Each foreleg of a wooden walking horse has a link that swings from a fixed axle and guides a moving pin on an arc of 35 mm radius. Both pins are steel, 3.98 mm in diameter, and the link runs between its neighbours' spacers in a gap of 3.7 mm at the moving pin, and in 3.8 mm between a spacer and the pin's head at the axle, pushed and pulled with up to 10 N at 40 cycles a minute. With two legs per horse and 600 horses a year, 1,200 are needed, for left and right flanks alike; the rooms are dry, but the wood still moves with the seasons.

One shape can serve both flanks if its two faces are alike. The neighbours already bring spacers, so this link stays flat: no pads, no recesses, and a lead-in on both sides of each hole.

It is 3.5 mm thick, which leaves 0.1 mm at each face in the 3.7 mm gap. Both holes are 4.1 mm, so the link runs on either pin with room for some swelling.

The bar is 7 mm wide and bowed by 6.5 mm between 10 mm eyes. The bow turns a 10 N pull into 65 N mm of bending. On a section of about 26 mm³ that is 2.5 MPa, so the curve costs little strength.

Beech is routed from a planed board, with the grain from eye to eye and edges rounded to 1 mm.

The part in CadQuery (millimetres):

```python
"""Fore swing link."""

import math
import cadquery as cq

EDGE_R = 1
LINK_T, LINK_W, EYE_D, BLEND_R = 3.5, 7, 10, 1.6
STOUT_D = 4
LEAD_IN = 0.3
FREE = 0.1
FORE = dict(swing=35, swing_bow=-6.5)

length = FORE["swing"]
bow = FORE["swing_bow"]

pins = [(0, 0), (length, 0)]

# the bar's centre line is an arc from pin to pin, bowed toward -y
middle = length / 2
bar_r = (middle**2 + bow**2) / (2 * abs(bow))
to_centre = math.atan2(bow + bar_r, middle)


def eye_corner(side_r):
    """Where a side of the bar, an arc of radius side_r, meets the eye at the first pin."""
    eye_r = EYE_D / 2
    angle = to_centre - math.acos((bar_r**2 + eye_r**2 - side_r**2) / (2 * bar_r * eye_r))
    return eye_r * math.cos(angle), eye_r * math.sin(angle)


upper_x, upper_y = eye_corner(bar_r - LINK_W / 2)
lower_x, lower_y = eye_corner(bar_r + LINK_W / 2)

result = (
    cq.Workplane("XY")
    .moveTo(upper_x, upper_y)
    .threePointArc((middle, bow + LINK_W / 2), (length - upper_x, upper_y))
    .threePointArc((length + EYE_D / 2, 0), (length - lower_x, lower_y))
    .threePointArc((middle, bow - LINK_W / 2), (lower_x, lower_y))
    .threePointArc((-EYE_D / 2, 0), (upper_x, upper_y))
    .close()
    .extrude(LINK_T)
    # inside corners, then the rounded edges of the board
    .edges("|Z")
    .fillet(BLEND_R)
    .faces("|Z")
    .edges()
    .fillet(EDGE_R)
    # pin holes with their lead-ins
    .faces(">Z")
    .workplane(origin=(0, 0, 0))
    .pushPoints(pins)
    .hole(STOUT_D + FREE)
    .faces("|Z")
    .edges(cq.selectors.RadiusNthSelector(0))
    .chamfer(LEAD_IN)
)
```
